- Purpose: gives a profile rail a true seat on the welded mast of a robot's lift. The mast has two rails, 220 mm apart, which must end up in one plane and parallel.
- Rail: 940 long, 23 wide, with 16 M6 screws at 60 pitch, the first 20 from the end. The screws reach 11 mm below the rail.
- The carriages' bodies run 5.5 mm above the rail's base and overhang it on both sides. Steel bars tie the carriages of one rail to those of the other.
- Mast upright: rectangular steel tube, 50 mm face toward the rail, corner radius 10, wall 6, with an 8.5 mm hole behind each screw.
- Mast foot: a plate welded under the uprights, 5 mm below the lower ends of the rails and their seats. It reaches 115 mm out in front of the seats.
- Load on each carriage, 84 long: 3.5 kN pushing, pulling or sideways, reversing.
- 240 a year; dry cabinet.

Welding pulls the mast out of true by more than rails tolerate, so accuracy has to come afterwards. I weld an S235 flat bar, 40 wide, to each upright and mill the seats of both rails in one set-up on the finished mast. That gives one plane without straightening.

The same cut leaves a shoulder 3 mm high along one edge. The rail is pushed against it, so parallelism is machined in and a sideways load toward that edge doesn't rest on screw friction. At 3 mm it stays 2.5 under the carriages.

Away from the shoulder, one or two M6 screws with 9 kN of preload hold only 1.4 to 2.7 kN by friction (at 0.15), not 3.5. So both pads are welded on with the shoulder on the mast's outer side. The bars tie the carriages together, and whichever way the load goes, one of the rails is pressed against its shoulder.

On a bar left whole, the cut can't be finished at the lower end. To reach 115 mm past the foot plate takes a cutter of about 20 mm, and even touching the plate it leaves up to 1.3 mm standing in the shoulder's corner, where the rail's end belongs. So before welding, the 15 mm thick bar is milled 4 mm deep across its full width over the last 15 mm of its length, at both ends so that one part serves both uprights. That is 1 mm under the seat, and the cutter runs out there, 10 mm clear of the plate. The rail's last 15 mm lie free, but its end screws sit 20 mm in, and the carriages stop at least 17 mm short of its ends.

Under the rail 12 mm remain, which takes all 11 mm of the M6 screws. The threads go right through, because the holes in the upright give the tap room to run out. One or two screws lie under a carriage, and even one alone can hold the pull of 3.5 kN, which is under half of an M6 screw's preload.

The part in CadQuery (millimetres):

```python
"""Rail pad."""

import cadquery as cq

RAIL = (23, 22)
RAIL_LEN = 940
RAIL_PITCH = 60
RAIL_N = 16
RAIL_PAD, RAIL_SHOULDER = (40, 12), 3  # seats and shoulders of both rails are milled in one set-up after welding
PAD_RELIEF = (15, 1)  # length, and depth under the seat; milled at both ends before welding, so that the later cut runs out clear of the mast's foot plate


def make_rail_pad():
    """Along x, with the rail's seat at z = 0 and its shoulder toward +y."""
    half, edge = RAIL_PAD[0] / 2, RAIL[0] / 2
    pad = (
        cq.Workplane("YZ")
        .polyline([(-half, -RAIL_PAD[1]), (half, -RAIL_PAD[1]), (half, RAIL_SHOULDER), (edge, RAIL_SHOULDER), (edge, 0), (-half, 0)])
        .close()
        .extrude(RAIL_LEN / 2, both=True)
    )
    holes = (
        cq.Workplane("XY", origin=(0, 0, -RAIL_PAD[1]))
        .rarray(RAIL_PITCH, 1, RAIL_N, 1)
        .circle(6 / 2)
        .extrude(RAIL_PAD[1] + 0.5)
    )
    reliefs = (
        cq.Workplane("XY", origin=(0, 0, -PAD_RELIEF[1]))
        .pushPoints([(side * RAIL_LEN / 2, 0) for side in (-1, 1)])
        .box(2 * PAD_RELIEF[0], 2 * RAIL_PAD[0], RAIL_PAD[1], centered=(True, True, False))
    )
    return pad.cut(holes).cut(reliefs)


result = make_rail_pad()
```
